Field users push a 1.25 kg battery into a drone's bay from the rear, often with gloves on. The part wanted here sits at the bay's mouth. It should lead the pack in, centre it, and keep it from sliding back out before the strap is closed.

Datum: the rear edge of the flat bay floor, on its centre line. Packs are up to 68 mm wide and 180 mm long; a hoop at the front stops the nose, keeps it from tipping up off the floor, and leaves the longest one's tail 14.8 mm ahead of the edge. The pack rests on a 2 mm foam pad that ends 32 mm ahead of the edge. Two M3 bolts come up through the floor 21 mm ahead of the edge, 40 mm either side of centre, and their nuts, 5.5 mm across flats, may hold this part. The posts' inner faces are 51 mm from centre. The strap runs from 40 to 60 mm ahead of the edge.

Carried nose-up, the pack leans back with its full weight, 12 N. 150 a year.

Two low rails and a sill do all three jobs. The rails stand 70 mm apart, 1 mm clear of the widest pack on each side, and are 10 mm high. At the mouth they flare out by 5 mm each, so a pack that starts off centre is steered in.

The sill crosses the floor behind the pack. It is 5 mm high, 3 mm above the pad, with a slope toward the mouth and an upright face toward the pack. The tail is lifted over it and drops behind. The upright face is about 13 mm ahead of the edge, so the longest pack has 1.6 mm to spare, and 12 N is a light load on it.

A foot on each rail lies under a bolt's nut, in a pocket that stops the nut turning. Flares, slope and pockets can all be formed from above, so a plain two-part mould could make it, but 150 a year would not pay for one. I print it in PA12 powder.

The model, in build123d:

```python
"""Battery guide. Leads the pack in at the bay's mouth; its tail drops behind the lip.

Y = 0 is 105 mm ahead of the floor's rear edge, and +Y points to the mouth; Z = 0 is the floor's top.
"""

from build123d import *

M3_CLEAR = 3.4
M3_FLATS = 5.5
NUT_SINK = 2
PRINT_PLAY = 0.3
BAY_FRONT = -114
PANEL_T = 1
POST = 6
ROWS = (BAY_FRONT + PANEL_T + POST / 2, -13, 84)
BRACKET_BOLT_X = 40
BATTERY_SIZE, BATTERY_Y, PAD_SIZE = (66, 175, 58), -2, (60, 150, 2)
CRADLE_WALL = 1.4
CRADLE_H = 10
CRADLE_FOOT = (10, 2)
CRADLE_FLARE = (5, 8)
HOOP_L = 14
LIP_H = 3
PACK_OVER = (2, 5, 2)
PACK_PLAY = 1
UP = (Align.CENTER, Align.CENTER, Align.MIN)


def block(xs, ys, zs, mode=Mode.ADD):
    """A box between two places on each axis."""
    with Locations((sum(xs) / 2, sum(ys) / 2, sum(zs) / 2)):
        Box(abs(xs[1] - xs[0]), abs(ys[1] - ys[0]), abs(zs[1] - zs[0]), mode=mode)


def rod(d, start, end, mode=Mode.ADD):
    """A cylinder from one point to another."""
    way = Vector(end) - Vector(start)
    with Locations(Plane(start, z_dir=way)):
        Cylinder(d / 2, way.length, align=UP, mode=mode)


def bore(d, start, end):
    rod(d, start, end, Mode.SUBTRACT)


PACK_BACK = BATTERY_Y + BATTERY_SIZE[1] / 2
CRADLE_IN = (BATTERY_SIZE[0] + PACK_OVER[0]) / 2 + PACK_PLAY
CRADLE_OUT = CRADLE_IN + CRADLE_WALL


def cradle_sides(start, bend, row, foot):
    """A low rail on each side of the pack, flared toward the bay's mouth, on a foot under a bolt's nut."""
    (wide, long), (foot_w, foot_t) = CRADLE_FLARE, CRADLE_FOOT
    with BuildPart() as sides:
        with BuildSketch():
            Polygon((CRADLE_IN, start), (CRADLE_OUT, start), (CRADLE_OUT, bend), (CRADLE_OUT + wide, bend + long), (CRADLE_IN + wide, bend + long), (CRADLE_IN, bend),
                    align=None)
        extrude(amount=CRADLE_H)
        block((CRADLE_IN, CRADLE_IN + foot_w), foot, (0, foot_t + NUT_SINK))
        block((CRADLE_OUT, CRADLE_IN + foot_w), [row + s * (M3_FLATS + PRINT_PLAY) / 2 for s in (-1, 1)], (foot_t, foot_t + NUT_SINK), Mode.SUBTRACT)  # holds the nut
        bore(M3_CLEAR, (BRACKET_BOLT_X, row, 0), (BRACKET_BOLT_X, row, foot_t))
        mirror(about=Plane.YZ)
    return sides.part


back, lip = PACK_BACK + PACK_OVER[1] + PACK_PLAY + PRINT_PLAY, PAD_SIZE[2] + LIP_H
bend, foot = back + lip, (ROWS[2] - CRADLE_FOOT[0] / 2, ROWS[2] + CRADLE_FOOT[0] / 2)
with BuildPart() as guide:
    add(cradle_sides(PACK_BACK - HOOP_L, bend, ROWS[2], foot))
    with BuildSketch(Plane.YZ):
        Polygon((back, 0), (bend, 0), (bend, CRADLE_WALL), (back + CRADLE_WALL, lip), (back, lip), align=None)
    extrude(amount=CRADLE_OUT, both=True)

result = guide.part
```
